- Covers one whole side of a washing robot's body, seen daily and hosed down with disinfectant.
- Datum: drive axle (x forward), middle plane (y outward), floor (z).
- Meets the middle covers at y 168. Their profile: up x −217 from z 58 to 250, sloping to x 128, z 400, up to z 912, back to a round nose at x −205, then a top rising forward at 17.5° through z 1,088 at x 0, and from x 248 rounded over at radius 90, down to z 1,156 at the front edge. Corner radii: 50 at z 250, 80 at z 400. Front edge at x 322.
- Chassis side plate: outer face at y 139, screws from inside.
- Tyre: 260 mm across, centre at z 130, y 170 to 260.
- Handrail: 33.7 mm tube, upright at x −47, y 250; its support reaches y 268 at z 1,000.
- Guide brackets: 18 mm spacers, ending at y 210, in two columns, x 170 from z 387 and x 285 from z 347; eight at 40 mm pitch and one 428 mm above the first.
- Stay within y 330. 30 a year.

A panel over a metre high with double curves, 30 times a year, suits vacuum forming: one mould, 3 mm ABS, then a router and a drilling jig. ABS stands the wash-down and needs no paint.

The body's side is at y 210, 42 mm outside the seam, and its edge radius is also 42 mm. The edge therefore curves all the way from seam to side, with no upright wall to grip the mould.

Higher up the shell swells to y 291, to cover the handrail's support, and a 36 mm hole lets the tube through. Below, a raised arch surrounds the wheel. Its routed opening has a 172 mm radius, set a little forward and low, and clears the tyre by at least 10 mm.

Eighteen 20 mm holes pass the guide brackets' spacers, so bracket loads go to the chassis and never to the plastic. The inside is left smooth for glued posts that take the chassis screws, so none show outside.

CAD program (FreeCAD, mm):

```python
"""Near shell. It is drawn on the far side, at +y, and mirrored at the end: in the result, outward is -y."""

from math import atan2, cos, hypot, radians, sin, tan
import FreeCAD as App
import Part
from FreeCAD import Vector

X, Y, Z = Vector(1, 0, 0), Vector(0, 1, 0), Vector(0, 0, 1)
seam_y, seam_gap, side_y, edge_r, skirt_z, front_x = 168, 0.5, 210, 42, 58, 322
tail_x, tail_r, knee_x, knee_z, knee_r, boot_slope = -217, 50, 128, 400, 80, 23.5
chin_z = 912
nose_x = -205
desk_z = 1088
desk_slope = 17.5
crest_x, crest_r, deck_step = 365, 90, 1.5
shell_t = 3
hood_rows = [(150, -211, 250, -0.5, 90), (seam_y, nose_x, 240, 0, 90), (190, -193, 222, 1.6, 84), (204, -182, 203, 3.3, 74), (213, -174, 183, 4.7, 65), (224, -163, 164, 6.8, 60),
             (240, -143, 150, 11, 56), (262, -105, 132, 22, 50), (278, -62, 111, 39, 40), (287, -22, 90, 56, 28), (291, 15, 68, 72, 14)]  # y, nose, front, inset, front radius
fender_r, fender_z, fender_y, fender_lean, fender_edge_r = 194, 123, 231, 5, 36
hood_blend, fender_blend = 20, 12  # where hood and wheel arch run into the body's side
arch_x, arch_z, arch_r, arch_toe_r = 17, 103, 172, 42
hole_columns = [(170, 387), (285, 347)]
hole_pitch = 40
hole_count = 8
top_hole = 428
handrail_x = -47
handrail_y = 250
handrail_z0 = 1000


def outline(corners, y):
    """A face at y through corners (x, z), or (x, z, radius) where they are rounded."""
    points, rounds, edges = [Vector(c[0], y, c[1]) for c in corners], [], []
    for k, (c, p) in enumerate(zip(corners, points)):
        a, b = (points[k - 1] - p).normalize(), (points[(k + 1) % len(points)] - p).normalize()
        r, half = c[2] if len(c) > 2 else 0, a.getAngle(b) / 2
        start, end = p + a * (r / tan(half)), p + b * (r / tan(half))
        middle = p + (a + b).normalize() * (r / sin(half) - r)
        if rounds and (rounds[-1][2] - start).Length < 1e-6:  # two quarter rounds that meet are one half round
            start, middle = rounds.pop()[0], start
        rounds.append((start, middle, end))
    for k, (start, middle, end) in enumerate(rounds):
        edges.append(Part.LineSegment(rounds[k - 1][2], start).toShape())
        if (end - start).Length > 1e-6:
            edges.append(Part.Arc(start, middle, end).toShape())
    return Part.Face(Part.Wire(edges))


def beside(path, d):
    """The closed path of corners, moved d to its left."""
    points, out = [Vector(c[0], c[1], 0) for c in path], []
    for k, (c, p) in enumerate(zip(path, points)):
        a = (p - points[k - 1]).normalize()
        b = (points[(k + 1) % len(points)] - p).normalize()
        q = p + Z.cross(a + b) * (d / (1 + a.dot(b)))
        out.append((q.x, q.y, c[2] - d * (1 if a.cross(b).z > 0 else -1)))
    return out


def desk(x):
    return desk_z + x * tan(radians(desk_slope))


def boot(x):
    return knee_z + (x - knee_x) * tan(radians(boot_slope))


def nose_circle(nose, inset=0):
    """Centre x, centre z and radius of the hood's round nose, which touches the desk and the chin."""
    slope = radians(desk_slope)
    apex = (chin_z + inset + inset / cos(slope) - desk_z) / tan(slope)
    r = (nose - apex) * tan(slope / 2) / (1 - tan(slope / 2))
    return nose + r, chin_z + inset + r, r


def wedge(y, nose, front, inset, r):
    """A section of the hood, seen from the side."""
    def arc(x, z, radius, a0, a1):
        return Part.Arc(*[Vector(x + radius * cos(radians(a)), y, z + radius * sin(radians(a))) for a in (a0, (a0 + a1) / 2, a1)])

    top = desk(front - r) - (inset + r) / cos(radians(desk_slope))
    arcs = [arc(front - r, chin_z + inset + r, r, -90, 0), arc(front - r, top, r, 0, 90 + desk_slope), arc(*nose_circle(nose, inset), 90 + desk_slope, 270)]
    edges = []
    for a, b in zip(arcs, arcs[1:] + arcs[:1]):
        edges += [a.toShape(), Part.LineSegment(a.EndPoint, b.StartPoint).toShape()]
    return Part.Wire(edges)


def hood_row(k, wall):
    """A row of the hood, moved inward square to its flanks."""
    row, before, after = hood_rows[k], hood_rows[max(k - 1, 0)], hood_rows[min(k + 1, len(hood_rows) - 1)]
    _, nose, front, inset, r = slopes = [(b - a) / (after[0] - before[0]) for a, b in zip(before, after)]
    back = wall if row is after else wall * sin(atan2(nose + inset - front, 3))
    corner = (hypot(1, (front - inset) / 2 ** 0.5 - (2 ** 0.5 - 1) * r) - (hypot(1, front) + hypot(1, inset)) / 2 ** 0.5) / (2 ** 0.5 - 1)
    return [size - back * slope + wall * move for size, slope, move in zip(row, slopes, (0, hypot(1, nose), -hypot(1, front), hypot(1, inset), corner))]


def rounded_block(corners, y, depth, r):
    """The outline's block from y back by depth, its outer rim rounded."""
    solid = outline(corners, y).extrude(Y * -depth)
    return solid.makeFillet(r, [e for e in solid.Edges if e.CenterOfMass.y > y - 0.1]).Solids[0]


def blend(joined, body, swelling, r):
    """Rounds the seam of body and swelling, outward of seam_y."""
    seam = []
    for e in joined.Edges:
        middle = e.valueAt((e.FirstParameter + e.LastParameter) / 2)
        if middle.y > seam_y and all(s.distToShape(Part.Vertex(middle))[0] < 0.005 for s in (body, swelling)):
            seam.append(e)
    return joined.makeFillet(r, seam).Solids[0]


def shell_body(wall=0):
    """The far side of the body as a solid: column and boot, the hood's bulge and the wheel arch. With a wall: the room inside."""
    profile = [(tail_x, -10, tail_r), (crest_x, -10, tail_r), (crest_x, desk(crest_x) - deck_step, crest_r),
               (knee_x, desk(knee_x) - deck_step, tail_r), (knee_x, knee_z, knee_r), (tail_x, boot(tail_x), tail_r)]
    bulge = Part.makeLoft([wedge(*hood_row(k, wall)) for k in range(len(hood_rows))], True, False, False, 8).Solids[0]

    r = fender_r - wall
    fender = rounded_block([(-r, -10, fender_edge_r + 4), (r, -10, fender_edge_r + 4), (r, fender_z + r, r), (-r, fender_z + r, r)], -wall, 130, fender_edge_r - wall)
    fender.Placement = App.Placement(Vector(0, fender_y, 0), App.Rotation(Z, -fender_lean))

    body = rounded_block(beside(profile, wall), side_y - wall, 70, edge_r - wall)
    body = blend(body.fuse(bulge).Solids[0], body, bulge, hood_blend + wall)
    # the foot, below the skirt, comes off so that the wheel arch's blend ends on a flat
    foot = Part.makeBox(1000, 500, 150, Vector(-500, 0, -100 - wall))
    return blend(body.fuse(fender).cut(foot).Solids[0], body, fender, fender_blend + wall)


def arch_outline(y):
    x0, x1, top = arch_x - arch_r, arch_x + arch_r, arch_z + arch_r
    return outline([(tail_x - 20, 25), (x1, 25), (x1, top, arch_r), (x0, top, arch_r), (x0, skirt_z, arch_toe_r), (tail_x - 20, skirt_z)], y)


side_holes = [(x, z + rise) for x, z in hole_columns for rise in [k * hole_pitch for k in range(hole_count)] + [top_hole]]


def far_shell():
    p = shell_body().cut(shell_body(shell_t))
    y0 = seam_y + seam_gap
    p = p.common(Part.makeBox(front_x + 300, 300 - y0, 1300 - skirt_z, Vector(-300, y0, skirt_z)))
    p = p.cut(arch_outline(seam_y).extrude(Y * 110))
    holes = [Part.makeCylinder(10, 20, Vector(x, side_y - 15, z), Y) for x, z in side_holes]
    holes.append(Part.makeCylinder(18, 80, Vector(handrail_x, handrail_y, handrail_z0 + 20), Z))
    return p.cut(holes)


part = far_shell()

result = part.mirror(Vector(0, 0, 0), Y)
Part.show(result)
```
